- Carries a motor, belt idler and capstan frame round a fixed tube. 300 a year.
- Positions: radius and angle from the tube's axis; heights from the underside.
- Tube: 66 mm, wider at both ends. Seat below: 69.96 mm pilot; M4 screws at 10, 55, 235 and 280 degrees, 4 mm dowel at 325, radius 42.
- Motor below: centre 90 to 91.5 at 97 degrees, 57 mm square, pilot 38.1, holes 47.14 apart, shaft 21. Its pulley starts at 15 and needs 10 mm of shaft.
- Frame below: 74 at 296; M4 threads 10.5 further out, 15 apart; dowels 4 further in, 30 apart; 8 mm shaft. Rope load 200 N.
- M4: idler 45.5 at 219; guide 58 at 220, pair 11 apart.
- M3: sensor 56 at 336, pair 15 apart; clip 58 at 90.
- 8 mm union: 85 at 124.
- Nothing beyond radius 123.

The tube is wider at both ends, so the plate can't be threaded over it. I give it a 67 mm slot, which slides round the tube from the side; then the plate drops onto the pilot. Its 70 mm bore still grips the pilot over about 214 degrees, enough to centre it.

The plate is 10 mm thick. Under the motor I mill a step 5 mm deep. The shaft then ends at 5 + 21 = 26 mm and reaches 11 mm into the pulley. Slots let the motor slide to tension the belt. The lobe round it ends in an arc of radius 121.5 mm, inside the limit, and leaves 1.8 mm of wall beyond the outer slots.

One of the frame's two dowels goes into a short slot, which takes up the error in their distance.

I mill it from 6061 precision plate, which is flat already. The pilot bore and all holes are cut in one set-up, since belt and rope depend on their distances; then come the outline and the step.

CAD program (FreeCAD, mm):

```python
"""Motor plate."""

from math import cos, radians, sin

import FreeCAD as App
import Part
from FreeCAD import Vector

CLEARANCE = {3: 3.4, 4: 4.5, 6: 6.6}
COUNTERBORE = {4: 8, 6: 11}
HEAD_DEPTH = {4: 4.4, 6: 6.4}
PIN_SLIP = 4.02
PLATE_T = 10
FLANGE_PILOT_D = 246
CAPSTAN_BEARING = (8, 16, 5)
HOUSING_D, PLATE_BORE = 66, 70
HOUSING_BOLT_R = 42
CENTRES = 74
ROTATION_ANGLE = 296
SPINDLE_D = CAPSTAN_BEARING[0]
SENSOR_R = 56
SENSOR_PITCH = 15
ROTATION_SENSOR_ANGLE = 336
IDLER_R = 45.5
IDLER_ANGLE = 219
MOTOR_W = 57
MOTOR_PITCH = 47.14
MOTOR_PILOT = 38.1
MOTOR_SINK, MOTOR_STEP = 5, -29.5  # the step under the plate that brings the shaft into its pulley
MOTOR_HOLE = MOTOR_PILOT + 0.2
ROTATION_MOTOR_R, ROTATION_MOTOR_ANGLE = 90.5, 97  # for a 480 mm belt
ROTATION_SLOT_ENDS = (90, 91.5)  # from the axis to the motor's centre, at the two ends of its travel
PLATE_R, FORK_W, FORK_ANGLE, LOBE_R, LOBE_W = 52, HOUSING_D + 1, 153, 64, 26
MOTOR_LOBE = [(30, -83), (30, 34), (-26, 34), (-47, -11), (-47, -83)]
PORT_PLAY = 1.5  # the lobe ends in an arc about the axis, so far inside the limit of radius 123
MOTOR_LOBE_R = FLANGE_PILOT_D / 2 - PORT_PLAY
FRAME_OUT = 16
FRAME_W = 40
FRAME_R = 1.5
GUIDE_ANGLE = 220
UNION_HOLE = 8.5
CLIP_REACH = 6
LEAD_CLIP_R = 52


def polar(radius, angle):
    return radius * cos(radians(angle)), radius * sin(radians(angle))


def pos(x, y):
    return App.Placement(Vector(x, y, 0), App.Rotation())


def radial(angle, radius=0):
    """A place on a spoke from the main axis, with x pointing outward."""
    return App.Placement(Vector(0, 0, 0), App.Rotation(Vector(0, 0, 1), angle)) * pos(radius, 0)


def spots(place, points):
    moved = [place.multVec(Vector(x, y, 0)) for x, y in points]
    return [(p.x, p.y) for p in moved]


def pair(angle, radius, pitch):
    return spots(radial(angle, radius), [(0, -pitch / 2), (0, pitch / 2)])


UPPER = radial(ROTATION_ANGLE, CENTRES)
IDLER = radial(IDLER_ANGLE, IDLER_R)
UPPER_MOTOR = radial(ROTATION_MOTOR_ANGLE, ROTATION_MOTOR_R) * radial(-90)
PUMP_PORT = UPPER_MOTOR * pos(-38, -14.5)
LEAD_CLIP = radial(90, LEAD_CLIP_R + CLIP_REACH)
CENTRE = [(0, 0)]
PLATE_SCREWS = [polar(HOUSING_BOLT_R, a) for a in (235, 280, 10, 55)]
PLATE_DOWEL = [polar(HOUSING_BOLT_R, 325)]
FRAME_SCREWS, FRAME_DOWELS = [(10.5, -7.5), (10.5, 7.5)], [(-4, -15), (-4, 15)]
MOTOR_SCREWS = [(x * MOTOR_PITCH / 2, y * MOTOR_PITCH / 2) for x in (-1, 1) for y in (-1, 1)]
GUIDE_SCREWS = pair(GUIDE_ANGLE, 58, 11)


def holes(points, d, z0, z1):
    return [Part.makeCylinder(d / 2, z1 - z0, Vector(x, y, z0)) for x, y in points]


def disc(radius):
    """A disc about the main axis, with its seam in the mouth of the fork."""
    return Part.makeCylinder(radius, PLATE_T).transformed(radial(FORK_ANGLE).toMatrix())


def corners(solid, inside):
    """The upright edges at the inside or the outside corners of the outline."""
    found = []
    for edge in solid.Edges:
        if edge.BoundBox.ZLength < PLATE_T / 2:
            continue
        middle = edge.CenterOfMass
        filled = sum(
            solid.isInside(middle + Vector(*polar(0.05, a + 1), 0), 1e-6, False) for a in range(0, 360, 10)
        )
        if abs(filled - 18) > 1 and (filled > 18) == inside:
            found.append(edge)
    return found


def rounded(solid, outer, inner):
    """The plate with the outside and inside corners of its outline rounded."""
    solid = solid.makeFillet(outer, corners(solid, False))
    return solid.makeFillet(inner, corners(solid, True))


def tongue(place, start, end, width, height=PLATE_T):
    box = Part.makeBox(end - start, width, height, Vector(start, -width / 2, 0))
    return box.transformed(place.toMatrix())


def slot(place, travel, width):
    """A slot along the x of its place, with the travel between the centres of its ends."""
    a, r = travel / 2, width / 2
    wire = Part.Wire([
        Part.LineSegment(Vector(-a, -r, 0), Vector(a, -r, 0)).toShape(),
        Part.Arc(Vector(a, -r, 0), Vector(a + r, 0, 0), Vector(a, r, 0)).toShape(),
        Part.LineSegment(Vector(a, r, 0), Vector(-a, r, 0)).toShape(),
        Part.Arc(Vector(-a, r, 0), Vector(-a - r, 0, 0), Vector(-a, -r, 0)).toShape(),
    ])
    return Part.Face(wire).extrude(Vector(0, 0, PLATE_T)).transformed(place.toMatrix())


def rotation_slots(points, width):
    """Slots along which a motor slides to tension its belt."""
    inner, outer = ROTATION_SLOT_ENDS
    place = UPPER_MOTOR * pos(0, (inner + outer) / 2 - ROTATION_MOTOR_R)
    return [slot(place * pos(x, y) * radial(90), outer - inner, width) for x, y in points]


def dowel_slot(place, dowels):
    """The second of two dowels goes into a slot, which takes up the error in their distance."""
    return slot(place * pos(*dowels[1]) * radial(90), 0.6, PIN_SLIP)


def motor_plate_blank():
    lobe = [Vector(x, y, 0) for x, y in spots(UPPER_MOTOR, MOTOR_LOBE)]
    lobe = Part.Face(Part.makePolygon(lobe + lobe[:1])).extrude(Vector(0, 0, PLATE_T))
    blank = disc(PLATE_R)
    blank = blank.fuse(tongue(radial(ROTATION_ANGLE), 0, CENTRES + FRAME_OUT, FRAME_W))
    blank = blank.fuse(lobe)
    blank = blank.common(Part.makeCylinder(MOTOR_LOBE_R, PLATE_T))
    blank = blank.fuse(tongue(radial(ROTATION_SENSOR_ANGLE) * pos(0, -LOBE_W / 2), 0, LOBE_R, 2 * LOBE_W))
    blank = blank.fuse(tongue(radial(GUIDE_ANGLE) * pos(0, -7), 0, LOBE_R, LOBE_W + 12))
    blank = blank.cut(slot(radial(FORK_ANGLE, PLATE_R), 2 * PLATE_R, FORK_W))
    return rounded(blank.removeSplitter(), FRAME_R, 6.5)


plate = motor_plate_blank()
plate = plate.cut(disc(PLATE_BORE / 2))

cutters = rotation_slots(CENTRE, MOTOR_HOLE)
cutters += rotation_slots(MOTOR_SCREWS, CLEARANCE[4])
cutters += holes(PLATE_SCREWS + GUIDE_SCREWS + spots(IDLER, CENTRE), 4, 0, PLATE_T)
cutters += holes(PLATE_DOWEL + spots(UPPER, FRAME_DOWELS[:1]), PIN_SLIP, 0, PLATE_T)
cutters.append(dowel_slot(UPPER, FRAME_DOWELS))
cutters += holes(pair(ROTATION_SENSOR_ANGLE, SENSOR_R, SENSOR_PITCH) + spots(LEAD_CLIP, CENTRE), 3, 0, PLATE_T)
cutters.append(tongue(UPPER_MOTOR * radial(90), MOTOR_STEP, MOTOR_W, 2 * MOTOR_W, MOTOR_SINK))
cutters += holes(spots(UPPER, CENTRE), SPINDLE_D + 2, 0, PLATE_T)
cutters += holes(spots(PUMP_PORT, CENTRE), UNION_HOLE, 0, PLATE_T)
cutters += holes(spots(UPPER, FRAME_SCREWS), CLEARANCE[4], 0, PLATE_T)
cutters += holes(spots(UPPER, FRAME_SCREWS), COUNTERBORE[4], PLATE_T - HEAD_DEPTH[4], PLATE_T)
for cutter in cutters:
    plate = plate.cut(cutter)

result = plate.removeSplitter()
Part.show(result)
```
